Two lamps light the view of a tilting camera, one on each side, and this part holds them and keeps the camera from sliding forward. Heights are from the tilt axis.

It is fixed across the front edge of an aluminium seat, 32 mm wide and 2 mm thick, whose top is at 23 mm. On the seat lies the camera, 36 mm wide and 20 mm high; its lens, 15 mm across, sticks out 5 mm at a height of 33 mm. Each lamp gives off 1.5 W, most of which must flow into the seat. It has a 13 mm head, an M6 stem and a nut behind, 10 mm across flats and 3 mm thick. Its lead leaves through the stem and the nut, with the plug already on. 200 a year; damp air, knocks.

Heat and knocks both ask for a solid metal joint to the seat, so this is a flat bar of 3 mm 5052, laser-cut and welded on from below, then anodised black.

The lamps stand 24 mm from the middle. The camera's side is at 18 mm and a nut reaches 5.8 mm to its corners, so they just pass; any closer and the nuts would strike the camera. Round ears as wide as the lamps' heads surround the 6.4 mm holes.

Between the ears the bar ends at 26.5 mm, so 3.5 mm of it, or 2 mm under the lens, stands in front of the camera's lower edge and stops it. A round relief, 8 mm in radius, leaves 0.5 mm about the lens.

A 3 mm slot runs from each hole to the bar's outer end. The thin lead slips in sideways, so its plug need not pass the hole.

The model, in build123d:

```python
"""Lamp bar. Welded across the cradle's nose, where it takes the lamps' heat and stops the camera; its back lies on z = 0, and y runs up from the tilt axis."""

from build123d import *

LEFT, RIGHT = -1, 1
SIDES = (LEFT, RIGHT)
BREAK = 0.5  # gap round the lens
SEAT_Z = 23
LIP_T, LIP_Z, LIP_R, LEAD_SLOT = 3, 16.5, 2, 3  # lamp bar; a slot in each ear lets the lamp's lead in sideways
CAMERA_H = 20
LENS_D = 15
LAMP_Y = 24
LAMP_Z = 26.5
LAMP_D = 13
LAMP_HOLE = 6.4

with BuildPart() as bar:
    with BuildSketch() as face:
        with Locations((0, LIP_Z)):
            Rectangle(2 * LAMP_Y + LAMP_D, LAMP_Z - LIP_Z, align=(Align.CENTER, Align.MIN))
        fillet(face.vertices().group_by(Axis.Y)[0], LIP_R)
        with Locations((0, SEAT_Z + CAMERA_H / 2)):
            Circle(LENS_D / 2 + BREAK, mode=Mode.SUBTRACT)
        for side in SIDES:
            with Locations((side * LAMP_Y, LAMP_Z)):
                Circle(LAMP_D / 2)
                Circle(LAMP_HOLE / 2, mode=Mode.SUBTRACT)
            with Locations((side * (LAMP_Y + LAMP_D / 2), LAMP_Z)):
                Rectangle(LAMP_D, LEAD_SLOT, mode=Mode.SUBTRACT)
    extrude(amount=LIP_T)

result = bar.part
```
